A benchtop robot has a sloping plastic front. Its right half holds the controls; this part finishes the left half, which has none. Users see it at arm's length, so no screws may show.

Measure x from the machine's middle and y up the slope from its lower edge.
- The slope leans back 17° from the vertical and is 74 mm long up to deck level.
- The plastic wall is 2.5 mm thick, with 3.8 mm holes at x = -164 and -24, y = 7 and 66.
- At the top, a recess 2 mm deep starts at x = -172.3 and runs back about 26 mm to the metal deck. The part must cover it level with the deck.
- The control panel begins at x = -14.
- Indoor use, wiped clean by hand.
- Yearly number: 600.

Two visible faces meet at the top edge, so one folded sheet covers both without a joint. I use 1.5 mm 5052, laser-cut, bent once and painted.

The face runs from x = -172 to -16. That leaves 0.3 mm at the end of the recess and an even 2 mm seam beside the control panel. It starts 2 mm above the lower edge of the slope.

The sheet turns through 73° at the top, which brings the return level on a face that leans 17°. Its upper surface then lies flush with the deck, and its rear edge stops 0.3 mm short of it. The inside bend radius is one sheet thickness.

Four 3 mm holes take self-clinching studs, set flush with the face. They pass through the plastic and are held by nuts from behind, so the front stays plain.

The two lower holes are at y = 8, 6 mm from centre to edge, where M3 flush studs want about 5.6 mm. At y = 7, in line with the holes in the plastic, they would have only 5 mm, and pressing the studs in could bulge the visible lower edge. A stud has just 0.4 mm of play all round in its 3.8 mm hole, so I ask the designer of the plastic front to move its two lower holes for this part up 1 mm, to y = 8 as well.

CAD program (CadQuery, mm):

```python
"""Fascia."""

import math
import cadquery as cq

LIGHT_SHEET = 1.5
HALF_SHEET = LIGHT_SHEET / 2
BEZEL_SLOPE = 17
PANEL_HALF = 172
PANEL_SEAM = -15
PANEL_GAP = 2
PANEL_LOW = 2
PANEL_HIGH = 73.2
PANEL_RETURN = 27
STUD_ROWS = (8, 66)  # the lower studs need 5.6 to the sheet's edge
FASCIA_STUD_X = (-164, -24)


def panel_blank(xs, stud_x):
    """A sloping face whose top edge is folded back level with the deck."""
    start, end = xs
    middle = (start + end) / 2
    sin = math.sin(math.radians(BEZEL_SLOPE))
    cos = math.cos(math.radians(BEZEL_SLOPE))
    miter = HALF_SHEET * cos / (1 + sin)
    tip_y = PANEL_HIGH + PANEL_RETURN * sin
    tip_z = HALF_SHEET - PANEL_RETURN * cos

    # Sheet folded along its middle line, with an inside radius of one thickness
    inner = (PANEL_HIGH - miter, 0)
    outer = (PANEL_HIGH + miter, LIGHT_SHEET)
    panel = (
        cq.Workplane("YZ", origin=(start, 0, 0))
        .polyline([
            (PANEL_LOW, 0),
            inner,
            (tip_y - HALF_SHEET * cos, tip_z - HALF_SHEET * sin),
            (tip_y + HALF_SHEET * cos, tip_z + HALF_SHEET * sin),
            outer,
            (PANEL_LOW, LIGHT_SHEET),
        ])
        .close()
        .extrude(end - start)
    )
    for corner, radius in ((inner, LIGHT_SHEET), (outer, 2 * LIGHT_SHEET)):
        panel = (
            panel.edges("|X")
            .edges(cq.selectors.NearestToPointSelector((middle, *corner)))
            .fillet(radius)
        )

    studs = (
        cq.Workplane("XY")
        .pushPoints([(x, y) for x in stud_x for y in STUD_ROWS])
        .circle(3 / 2)
        .extrude(LIGHT_SHEET)
    )
    return panel.cut(studs)


fascia = panel_blank((-PANEL_HALF, PANEL_SEAM - PANEL_GAP / 2), FASCIA_STUD_X)

result = fascia
```
